Inside the bottom of a desk robot's torso lies one 18650 battery cell, 18.5 mm across and 68 mm long, on a 2 mm foam pad. The part wanted here holds the cell and also anchors both feet. Datum: the torso's lowest outside point, on its axis; x forward, y sideways.

- Torso floor: 2 mm thick; outside radius/height 0/0, 22/1.5, 41/7.5, 56.5/21 mm. It has openings for posts up to 6 mm across at x ±15, y ±30.
- Feet: at those four places a 2.6 mm thread-forming screw comes up from a seat whose top is 2 mm below the datum. It reaches 4 mm above the datum.
- Each foot may be pulled down with 48 N. The torso's floor must then stay tight on the feet.
- A 3 mm LED shines down at x = 18, on the centre line.
- The cell is replaceable and must stay put when the robot is carried.
- One per robot, 1,000 a year.

One moulding does both jobs: a tray above and four screw posts below. The posts pass through the torso's floor and take the feet's screws. They end 0.4 mm short of the feet's screw seats. Tightening therefore closes on the torso's wall, which is pinched between the foot and the cradle's ribs.

Those ribs follow the floor's curve: two long ones fore and aft, and a short one beside each post, so the clamping force enters the wall near the screws.

The tray is a 44 × 75 mm floor, 2 mm thick, with a bay of 19 × 70 mm. Its walls rise 11 mm, about to the cell's middle, so the cell lifts out freely. Two slots beside the bay take a 2.5 mm cable tie, which presses the cell onto its foam and is simply cut at a battery change.

A 3.1 mm hole holds the LED. ABS, injection-moulded and parted through the tray's floor, suits posts on one side and walls on the other.

CAD program (CadQuery, mm):

```python
"""Cell cradle. It lies in the bottom of the torso; the feet's screws draw it down, and so pinch the torso's wall between its ribs and the feet.
The torso's lowest outside point lies on the Z axis at z = 103."""

import math
import cadquery as cq

WALL = 2
TORSO = ((0, 103), (22, 104.5), (41, 110.5), (56.5, 124), (63.5, 140), (65, 157), (63.5, 177), (59.5, 197), (53.5, 215), (46, 236))  # r, z
BOSS_D = 5.5
CRADLE_Z = 116
CELL_BAY = (19, 70)
CELL_WALL = 1.75
TIE_SIZE = (2.5, 1)
FOOT_SCREWS = [(-15, 30), (15, 30)]
CUP_TOP = 101
LIGHT_X = 18
DRAW = 0.4  # the bosses end this far short of the feet's screw seats at CUP_TOP, so that the screws squeeze the torso's wall
DRAFT = 0.75
PILOT = 2.1
Z = cq.Vector(0, 0, 1)


def tan(degrees):
    return math.tan(math.radians(degrees))


def boss(at, d, length, draft=DRAFT):
    """A round post that is d across at its start and widens by its draft."""
    return cq.Solid.makeCone(d / 2, d / 2 + length * tan(draft), length, cq.Vector(*at), Z)


def pilot(at, length):
    """The cored hole for a thread-forming screw."""
    return boss(at, PILOT, length, -0.55)


def rib(at, size, length, draft=DRAFT, corner=0):
    """A block of that size at its start, which widens by its draft; a negative length goes down."""
    x, y, z = at
    ends = []
    for far in (0, length):
        grow = abs(far) * tan(draft)
        dx, dy = size[0] / 2 + grow, size[1] / 2 + grow
        corners = [(-dx, -dy), (dx, -dy), (dx, dy), (-dx, dy)]
        outline = cq.Wire.makePolygon([cq.Vector(x + u, y + v, z + far) for u, v in corners], close=True)
        ends.append(outline.fillet2D(corner + grow, outline.Vertices()) if corner else outline)
    return cq.Solid.makeLoft(ends, True)


def inward(points, by, tangents):
    """Points of a smooth profile through points (r, z), moved into the body by a wall's thickness."""
    curve = cq.Edge.makeSpline([cq.Vector(*p) for p in points], [cq.Vector(*t) for t in tangents])
    return [curve.positionAt(k / 16) + Z.cross(curve.tangentAt(k / 16)) * by for k in range(17)]


def torso(depth=0):
    tangents = [(1, 0), (-0.36, 1)]
    side = inward(TORSO, depth, tangents)
    return (
        cq.Workplane("XZ")
        .spline(side, tangents=tangents)
        .lineTo(0, side[-1].y)
        .close()
        .revolve(360, (0, 0), (0, 1))
        .val()
    )


top, bosses = CRADLE_Z + WALL, [(x, side * y) for x, y in FOOT_SCREWS for side in (1, -1)]
base = cq.Workplane("XY", origin=(0, 0, CRADLE_Z))

cradle = base.rect(44, CELL_BAY[1] + 5).extrude(WALL).edges("|Z").fillet(6)
cradle = cradle.union(cq.Workplane(obj=rib((0, 0, top - 1), [size + 2 * CELL_WALL for size in CELL_BAY], 12, -DRAFT, 2)))
cradle = cradle.cut(cq.Workplane(obj=rib((0, 0, top), CELL_BAY, 12, DRAFT, 0.5)))

ribs = [((0, side * 20), (40, 2.2)) for side in (1, -1)] + [((x, y * 0.8), (1.8, 8)) for x, y in bosses]  # they stand on the torso's floor
inside = torso(WALL)
cradle = cradle.union(cq.Workplane().add([rib((*at, CRADLE_Z + 1), size, -14, -DRAFT).intersect(inside) for at, size in ribs]))
cradle = cradle.union(cq.Workplane().add([boss((x, y, CUP_TOP + DRAW), BOSS_D, CRADLE_Z + 1 - CUP_TOP) for x, y in bosses]))
cradle = cradle.cut(cq.Workplane().add([pilot((x, y, CUP_TOP), top - CUP_TOP) for x, y in bosses]))
cradle = cradle.cut(cq.Workplane("XY", origin=(LIGHT_X, 0, CRADLE_Z)).circle(3.1 / 2).extrude(WALL))

tie_x = CELL_BAY[0] / 2 + CELL_WALL + (TIE_SIZE[1] + 1) / 2
cradle = cradle.cut(  # for the cable tie
    cq.Workplane("XY", origin=(0, 0, CRADLE_Z))
    .pushPoints([(tie_x, 0), (-tie_x, 0)])
    .rect(TIE_SIZE[1] + 1, TIE_SIZE[0] + 1)
    .extrude(WALL)
)

result = cradle
```
